Heights are from the collection tube's mouth, up positive.
- Holds 600 µL over a membrane, drains it into the tube, and lifts out freely.
- Tube mouths: 9.0 to 9.2 mm bore, 9.4 at the chamfer, 12.8 mm rim. Air must escape here. At 45°, waste stands at -27.9 on the axis.
- Inside, from below: frit 6.6 x 1; two soft discs 6.9 x 0.6, edges to be squeezed 0.25; press ring 7.2 outside, 1.5 high, with a 0.2 x 45° foot chamfer.
- Lid: moulded in one with this part, 12.6 mm, landing at +4.2. Its plug reaches 2.4 down, with an 8.92 mm sealing band 1.5 to 1.8 down, 0.12 tight. Its hinge web, 3 x 0.4, arrives 10.4 from the axis, at +3.2 to +3.6.
- At 14,000 g: 82 N on the frit, 200 N on the tube.
- Buffers, ethanol; 4 to 40 °C; no glue.
- 2,000,000 a year.

Everything inside goes in from the top, so the bore only widens upward: 6.8 mm pocket, 7.1 ring seat, 7.4 barrel, 8.8 mouth. One core then pulls out through the mouth. A 45° step between pocket and seat stops the ring at the right squeeze.

I injection mould it in clear medical PP, which suits the liquids and the living hinge. Two splits release the collar and its bead.

The frit rests on a ledge and six ribs, so 82 N doesn't bend it into the funnel. The spout ends at -24.7 mm, its edge about 0.8 mm clear of the tilted waste.

A 10.5 mm shoulder hangs on the tube. Its land of 16 mm² bears 12 MPa. The barrel is 8.8 mm at most, loose in a 9.0 mouth, and four grooves across the shoulder let air out. A strap, thickened at its end, carries the hinge web.

The part in CadQuery (millimetres):

```python
"""Column. Z = 0 is the foot of the collection tube; the tube's mouth, from which the brief counts, is at TUBE_L."""

import math

import cadquery as cq

TUBE_L = 39.4
LEAD_IN = 0.5
MOUTH_LEAD_W = 0.2
TIP_Z, SPOUT_L, FUNNEL_H = 14.7, 2.9, 2.0
SPOUT_TIP_D, SPOUT_D, CORNER_R, ROOT_R = 4.4, 4.6, 0.3, 0.2
BARREL_D, BARREL_FOOT_D = 8.8, 8.45  # half a degree of draft
COLLAR_D, COLLAR_H = 10.5, 2.6
BEAD_D, BEAD_H, BEAD_UP = 11.0, 0.9, 1.7
FLANGE_D, FLANGE_H, FLANGE_R = 12.6, 1.6, 0.3
MOUTH_D, MOUTH_DEPTH, THROAT_H, THROAT_R = 8.8, 2.5, 0.9, 0.8
BARREL_BORE, SEAT_D, POCKET_D = 7.4, 7.1, 6.8  # at the top, the ring and the discs: a wall that bears the spin
SPOUT_WALL, LEDGE_W, LEDGE_UP = 0.9, 0.5, 0.2
RIBS, RIB_T, RIB_FROM, RIB_DRAFT = 6, 0.5, 1.5, 1
VENTS, VENT_W, VENT_DEPTH = 4, 0.5, 0.3  # let the tube's air out under the shoulder
SLOPE_R = 10.0
STRAP_REACH, STRAP_W, STRAP_T = 10.2, 5.0, 0.6
STRAP_END_R = 0.9
STRAP_BLEND_R = 3.0
STRAP_RISE = 0.1
PAD_L = 2.7  # the thick ends of both straps; a window stays between them and the flange
WEB_T, WEB_W, WEB_ROOT_R, FOLD_R = 0.4, 3.0, 0.2, 0.6
FRIT_T = 1.0
DISCS = 2
DISC_T = 0.6
DISC_SQUEEZE = 0.25
RING_H = 1.5
FUNNEL_Z = TIP_Z + SPOUT_L
FOOT_Z = FUNNEL_Z + FUNNEL_H
LEDGE_Z, LEDGE_R = FOOT_Z + LEDGE_UP, POCKET_D / 2 - LEDGE_W
DRAIN_Z, DRAIN_R = FUNNEL_Z + SPOUT_WALL / 2, SPOUT_D / 2 - SPOUT_WALL
DISC_Z = LEDGE_Z + FRIT_T
RING_Z = DISC_Z + DISCS * DISC_T - DISC_SQUEEZE
STEP_H = (SEAT_D - POCKET_D) / 2  # a 45 degree step leads the discs into their pocket and stops the ring
FLANGE_Z = TUBE_L + COLLAR_H
MOUTH_Z, STRAP_Z = FLANGE_Z + FLANGE_H, FLANGE_Z + STRAP_T
FOLD_X, FOLD_Z = -STRAP_REACH - WEB_ROOT_R, STRAP_Z + FOLD_R
PAD_X, PAD_GAP = PAD_L - STRAP_REACH, 2 * (FOLD_R - WEB_T)


def corners(sketch, *points):
    """The sketch with its vertices at these points selected."""
    return sketch.reset().vertices().filter(
        lambda v: any((v.Center() - cq.Vector(*p)).Length < 1e-4 for p in points)
    )


def strap_plan():
    """The flange's circle with the strap blended into it; the lid has the same."""
    strap = (
        cq.Workplane("XY", origin=(-STRAP_REACH / 2, 0, FLANGE_Z))
        .rect(STRAP_REACH, STRAP_W)
        .extrude(FLANGE_H)
    )
    return (
        cq.Workplane("XY", origin=(0, 0, FLANGE_Z))
        .circle(FLANGE_D / 2)
        .extrude(FLANGE_H)
        .union(strap)
        .edges("|Z").edges(">>X[1]").fillet(STRAP_BLEND_R)
        .edges("|Z").edges("<X").fillet(STRAP_END_R)
    )


def web_root():
    """Side view of the radius by which the hinge web runs into the lower strap; the upper one is its mirror image."""
    height = WEB_T + WEB_ROOT_R
    low = STRAP_Z - WEB_ROOT_R
    return (
        cq.Sketch()
        .push([(FOLD_X + WEB_ROOT_R / 2, low + height / 2)])
        .rect(WEB_ROOT_R, height)
        .reset()
        .push([(FOLD_X, low)])
        .circle(WEB_ROOT_R, mode="s")
        .reset()
    )


def passage():
    """The room inside the column: it only widens from spout to mouth, and is straight where discs, ring and plug grip."""
    mouth, throat_z, ledge = MOUTH_D / 2, MOUTH_Z - MOUTH_DEPTH, (POCKET_D / 2, LEDGE_Z)
    seat = [(POCKET_D / 2, RING_Z), (SEAT_D / 2, RING_Z + STEP_H), (SEAT_D / 2, RING_Z + RING_H)]
    throat = [(BARREL_BORE / 2, throat_z - THROAT_H), (mouth, throat_z)]
    section = cq.Sketch().polygon([
        (0, TIP_Z), (SPOUT_TIP_D / 2 - SPOUT_WALL, TIP_Z), (DRAIN_R, DRAIN_Z), (LEDGE_R, LEDGE_Z), ledge,
        *seat, *throat, (mouth, MOUTH_Z - LEAD_IN), (mouth + MOUTH_LEAD_W, MOUTH_Z), (0, MOUTH_Z), (0, TIP_Z),
    ])
    section = corners(section, *throat).fillet(THROAT_R)
    section = corners(section, ledge).fillet(ROOT_R).reset()
    room = cq.Workplane("XZ").placeSketch(section).revolve()
    # ribs in the funnel, level with the ledge
    rib_l = LEDGE_R - DRAIN_R
    spread = 2 * FUNNEL_H * math.tan(math.radians(RIB_DRAFT))
    ribs = (
        cq.Workplane("XY", origin=(0, 0, LEDGE_Z - FUNNEL_H))
        .polarArray(RIB_FROM + rib_l / 2, 0, 360, RIBS)
        .rect(rib_l + spread, RIB_T + spread)
        .extrude(FUNNEL_H, taper=RIB_DRAFT)
    )
    return room.cut(ribs)


bead_z, pad_z = TUBE_L + BEAD_UP, FOLD_Z - PAD_GAP / 2

# lower strap with its pad
side = cq.Sketch().polygon([
    (-STRAP_REACH, FLANGE_Z + STRAP_RISE), (PAD_X, FLANGE_Z), (FLANGE_D, FLANGE_Z),
    (FLANGE_D, STRAP_Z), (PAD_X, STRAP_Z), (PAD_X, pad_z), (-STRAP_REACH, pad_z),
    (-STRAP_REACH, FLANGE_Z + STRAP_RISE),
])
side = corners(side, (PAD_X, FLANGE_Z)).fillet(SLOPE_R).reset()
column = (
    strap_plan()
    .intersect(cq.Workplane("XZ").placeSketch(side).extrude(FLANGE_D, both=True))
    .faces("<Z").edges(">X").fillet(FLANGE_R)
    .union(cq.Workplane("XZ").placeSketch(web_root()).extrude(WEB_W / 2, both=True))
)

# flange
column = (
    column
    .union(cq.Workplane("XY", origin=(0, 0, STRAP_Z)).circle(FLANGE_D / 2).extrude(MOUTH_Z - STRAP_Z))
    .faces(">Z").edges().fillet(FLANGE_R)
)

# spout, funnel, barrel, shoulder and beaded collar
body = [(SPOUT_TIP_D / 2, TIP_Z), (SPOUT_D / 2, FUNNEL_Z), (BARREL_FOOT_D / 2, FOOT_Z)]
root, neck = (BARREL_D / 2, TUBE_L), (COLLAR_D / 2, FLANGE_Z)
below, above = (COLLAR_D / 2, bead_z - BEAD_H / 2), (COLLAR_D / 2, bead_z + BEAD_H / 2)
outside = cq.Sketch().polygon([
    neck, (0, FLANGE_Z), (0, TIP_Z), *body, root, (COLLAR_D / 2, TUBE_L), neck,
])
outside = corners(outside, *body).fillet(CORNER_R)
outside = corners(outside, root).fillet(ROOT_R).reset()
bead = (
    cq.Workplane("XZ")
    .moveTo(0, below[1])
    .lineTo(*below)
    .threePointArc((BEAD_D / 2, bead_z), above)
    .lineTo(0, above[1])
    .close()
    .revolve()
)
neck_r = COLLAR_D / 2 + ROOT_R
column = (
    column
    .union(cq.Workplane("XZ").placeSketch(outside).revolve())
    .union(bead)
    .edges(cq.selectors.BoxSelector(
        (-neck_r, -neck_r, FLANGE_Z - ROOT_R), (neck_r, neck_r, FLANGE_Z + ROOT_R), boundingbox=True
    ))
    .fillet(ROOT_R)
    .cut(passage())
)

# vent grooves across the shoulder, from the barrel outward, so that they are open in a 9.0 mouth too
vent_l = COLLAR_D - BARREL_D
vent = (
    cq.Workplane("XY", origin=(BARREL_D / 2 + vent_l / 2, 0, TUBE_L + VENT_DEPTH - COLLAR_H / 2))
    .box(vent_l, VENT_W, COLLAR_H)
    .edges("|Y")
    .fillet(ROOT_R)
)
for i in range(VENTS):
    column = column.cut(vent.rotate((0, 0, 0), (0, 0, 1), (i + 0.5) * 360 / VENTS))

result = column
```
